This piece ends the downward stroke of a robot's lifting shaft. It sits at the shaft's upper end and lands on a fixed rubber ring.

- Shaft: Ø25 ground, hardened. A groove for a 25 × 1.2 circlip has its upper edge 2.2 mm below the shaft's end. The fitted circlip measures Ø32.7 over its lugs.
- Rubber ring: Ø40 outside, Ø27 inside. At the end of the stroke its top is 13 mm below the shaft's end.
- The landing pushes the piece up the shaft with about 2,550 N. It must not slip, even if a screw has been left loose.
- On the way down it enters a plastic neck of Ø44 and may not touch it.
- In sight of the user, wiped with cleaners; no paint flakes over the goods.
- 600 a year.

A clamp alone depends on how well its screw was tightened, so the load goes into the circlip and the clamp only removes play. The collar is turned from 303 stainless steel, which needs no coating.

It is Ø40, to cover the rubber ring, and 13 mm high, so it ends level with the shaft. A Ø33.5 recess, 3.4 mm deep, takes the circlip. Its floor bears up against the clip, and its wall stands only 0.4 mm outside the lugs, so the clip can't open far enough to leave its groove.

A 1.5 mm slit and an M4 screw across it close the Ø25 bore on the shaft. The screw head's corner stands about 1 mm outside the Ø40, which still leaves 0.9 mm in the Ø44 neck.

Apart from the slit the underside is plain, since it lands on the rubber ring: the edges of any hole there would press into the rubber.

The part in build123d (millimetres):

```python
"""Top collar. Bears up against a circlip in the quill, which its recess keeps from opening.

z = 0 is the underside, which lands on the rubber ring; the end of the quill, the brief's shaft, is at z = 13.
"""

import math
from build123d import *

LEAD_IN = 0.5
CLEAR = {3: 3.4, 4: 4.5, 5: 5.5, 6: 6.6, 8: 9}


QUILL_D = 25
CIRCLIP_T = 1.2
CIRCLIP_EDGE = 2.2
COLLAR_D, COLLAR_H, TOP_COLLAR_H, COLLAR_SLIT, COLLAR_SCREW_X, COLLAR_SEAT = 40, 10, 13, 1.5, 16, 4
CIRCLIP_ROOM = 33.5
DOWN = (Align.CENTER, Align.CENTER, Align.MAX)


def drill(places, d, depth):
    with Locations(*places):
        Cylinder(d / 2, depth, align=DOWN, mode=Mode.SUBTRACT)


def section(points, breaks=(), size=LEAD_IN):
    """A closed outline in the XZ plane, with the corners numbered in breaks chamfered."""
    with BuildSketch(Plane.XZ) as outline:
        with BuildLine():
            Polyline(*broken(points, breaks, size), close=True)
        make_face()
    return outline.sketch


def broken(points, breaks, size=LEAD_IN):
    out = []
    for k, p in enumerate(points):
        beside = (points[k - 1], points[(k + 1) % len(points)])
        out += [tuple(a + (b - a) * size / math.dist(p, q) for a, b in zip(p, q)) for q in beside] if k in breaks else [p]
    return out


def ring(bore, d, low, high):
    return [(bore / 2, low), (d / 2, low), (d / 2, high), (bore / 2, high)]


CLAMP_SINK_D = 7.5


def clamp_screw_hole(place, grip, through):
    """For the M4 screw across a slit; place is the seat of its head."""
    drill([place * Pos(0, 0, through)], CLAMP_SINK_D, through)
    drill([place], CLEAR[4], grip)
    drill([place], 4, through)


COLLAR_SCREW = Plane((COLLAR_SCREW_X, COLLAR_SEAT, COLLAR_H / 2), z_dir=(0, 1, 0)).location
CIRCLIP_Z = TOP_COLLAR_H - CIRCLIP_EDGE - CIRCLIP_T
TOP_COLLAR_SECTION = [*ring(QUILL_D, COLLAR_D, 0, TOP_COLLAR_H)[:3], (CIRCLIP_ROOM / 2, TOP_COLLAR_H), (CIRCLIP_ROOM / 2, CIRCLIP_Z), (QUILL_D / 2, CIRCLIP_Z)]
outline = TOP_COLLAR_SECTION

with BuildPart() as collar:
    revolve(section(outline, range(4)), Axis.Z)
    Box(COLLAR_D, COLLAR_SLIT, TOP_COLLAR_H, align=(Align.MIN, Align.CENTER, Align.MIN), mode=Mode.SUBTRACT)
    clamp_screw_hole(COLLAR_SCREW, COLLAR_SEAT, COLLAR_D)

result = collar.part
```
